In a pair of tube-squeezing pliers, the yoke carries a rocking plate on a rod and forms the fixed half of the hinge. The datum is the hinge axis, at the middle of the yoke's rear edge; x runs forward, z up.

- Rod: 4 mm, at x 8.5, z 21; pushed in by hand after 0.07 mm of paint per face.
- Rocking plate: 75.2 mm wide, turns freely on the rod.
- Hinge: two hooks of 1.7 mm inside radius turn on the rear edge, each 8.4 to 21.1 mm off centre. They need locating sideways.
- Moving handle: 22 mm wide, passes down through the yoke from x 23.4 forward.
- Fixed handle: two 1.5 mm walls, 28 mm over the outsides, welded underneath from x 10 to 31.8, with toes reaching up from there to x 36.5.
- Load: 220 N up at each rod end, matched by the hooks pressing down; 330 N in overload without yielding.
- Strip no thicker than 3 mm.
- 50,000 a year.

The rod pulls up at the sides while the hooks push down nearer the middle, so the base bends across its width. I use the full 3 mm in S355, pressed as one piece with two ears bent up.

The ears stand 77 mm apart, which leaves the rocking plate 0.9 mm a side. Their 4.4 mm holes are pierced in line after bending and keep about 0.25 mm of play once painted.

A 25 mm notch, open at the front, passes the moving handle. It widens to 28.4 mm for the toes. Behind it a bridge 23.5 mm wide ties the ears. In overload the bridge sees about 330 × 25 / 35 mm³ = 240 MPa. The notch corners have 4 mm radii because stress gathers there.

The rear edge is coined to 1.5 mm radius over two 13.5 mm lengths, so the hooks turn on round journals. The edge stays square beside them, and a tooth stands between them. This locates the hooks with 0.4 mm a side.

The part in FreeCAD (millimetres):

```python
"""Yoke."""

import math
import FreeCAD as App
import Part
from FreeCAD import Vector

YOKE_T, YOKE_W, YOKE_R, YOKE_REAR, YOKE_FRONT = 3, 83, 3, 4, 36.5
ROD_X, ROD_Z = 8.5, 21
PIVOT_R, PIVOT_FROM, PIVOT_TO = YOKE_T / 2, 8, 21.5  # two lengths of the rear edge are coined half round, and greased
TOOTH_X, TOOTH_R = -4, 1.2  # a tooth between the hooks locates them sideways
NOTCH_END, NOTCH_R = 22, 4  # a notch passes the rear handle; the bridge behind it ties the ears
TOE_AT = 31  # from here the notch is wider and takes the cheeks' toes
HANDLE_T = 1.5
FRONT_W = 28
ROD_HOLE = 4.4
EAR_ROOT = YOKE_T / 2 + YOKE_R
EAR = [(YOKE_FRONT, EAR_ROOT, 0), (0, 41.5, 9.5), (0, 14.5, 12), (YOKE_REAR, EAR_ROOT, 0)]
TOOTH = [(x, PIVOT_FROM - TOOTH_R, TOOTH_R) for x in (-PIVOT_R, TOOTH_X)]
YOKE_BACK = [(YOKE_REAR, PIVOT_TO + 7, 3), (-PIVOT_R, PIVOT_TO + 2, 3), *TOOTH]
NOTCH, TOE_SEAT = FRONT_W / 2 - HANDLE_T, FRONT_W / 2 + 0.2
YOKE_NOTCH = [(NOTCH_END, NOTCH, NOTCH_R), (TOE_AT, NOTCH, 0.8), (TOE_AT, TOE_SEAT, 0.8), (YOKE_FRONT, TOE_SEAT, 1.5)]
X, Y, Z = Vector(1, 0, 0), Vector(0, 1, 0), Vector(0, 0, 1)


def both_sides(half):
    """An outline that is symmetric about X, from its half."""
    return half + [(x, -y, r) for x, y, r in reversed(half)]


def outline(corners, u, v):
    """A face in the plane of u and v from corners, each rounded by its own radius."""
    points = [u * x + v * y for x, y, _ in corners]
    bends = []
    for i, (_, _, radius) in enumerate(corners):
        corner = points[i]
        back = (points[i - 1] - corner).normalize()
        ahead = (points[(i + 1) % len(points)] - corner).normalize()
        half = back.getAngle(ahead) / 2
        length = radius / math.tan(half)
        middle = corner + (back + ahead).normalize() * (radius / math.sin(half) - radius)
        bends.append((corner + back * length, middle, corner + ahead * length))
    edges = []
    for i, (start, middle, end) in enumerate(bends):
        edges.append(Part.LineSegment(bends[i - 1][2], start).toShape())
        if corners[i][2]:
            edges.append(Part.Arc(start, middle, end).toShape())
    return Part.Face(Part.Wire(edges))


def extrude_both(face, reach):
    """A face extruded by the vector reach to each side."""
    return face.translated(reach * -1).extrude(reach * 2)


def channel(left, right, web, top, t, radius):
    """The section of a U bent from sheet t, with that inside radius; web and top are heights."""
    inner = web + math.copysign(t, top - web)
    return outline([(left, top, 0), (left, web, radius + t), (right, web, radius + t), (right, top, 0),
                    (right - t, top, 0), (right - t, inner, radius), (left + t, inner, radius), (left + t, top, 0)],
                   Y, Z)


underside, flat = -YOKE_T / 2, YOKE_W / 2 - YOKE_T - YOKE_R
side = outline([(YOKE_REAR, underside, 0), (YOKE_FRONT, underside, 0), *EAR], X, Z)
rod_hole = Part.makeCylinder(ROD_HOLE / 2, 2 * YOKE_W, Vector(ROD_X, -YOKE_W, ROD_Z), Y)
section = channel(-YOKE_W / 2, YOKE_W / 2, underside, 2 * ROD_Z, YOKE_T, YOKE_R)
yoke = extrude_both(section, X * YOKE_FRONT).common(extrude_both(side, Y * YOKE_W)).cut(rod_hole)

# The rear edge with its tooth, and the notch that leaves a bridge behind it
rear = extrude_both(
    outline(both_sides([(NOTCH_END, flat, 0), (YOKE_REAR, flat, 0), *YOKE_BACK]), X, Y),
    Z * (YOKE_T / 2),
)
notch = extrude_both(
    outline(both_sides([*YOKE_NOTCH, (YOKE_FRONT, flat, 0), (YOKE_FRONT + 1, flat, 0)]), X, Y),
    Z * YOKE_T,
)
yoke = yoke.fuse(rear).removeSplitter().cut(notch)

# The two round journals
length = PIVOT_TO - PIVOT_FROM
journal = Part.makeBox(YOKE_T, length, 2 * YOKE_T, Vector(-YOKE_T, PIVOT_FROM, -YOKE_T)).cut(
    Part.makeCylinder(PIVOT_R, length, Vector(0, PIVOT_FROM, 0), Y)
)
yoke = yoke.cut(journal).cut(journal.mirror(Vector(0, 0, 0), Y))

result = yoke.removeSplitter()
Part.show(result)
```
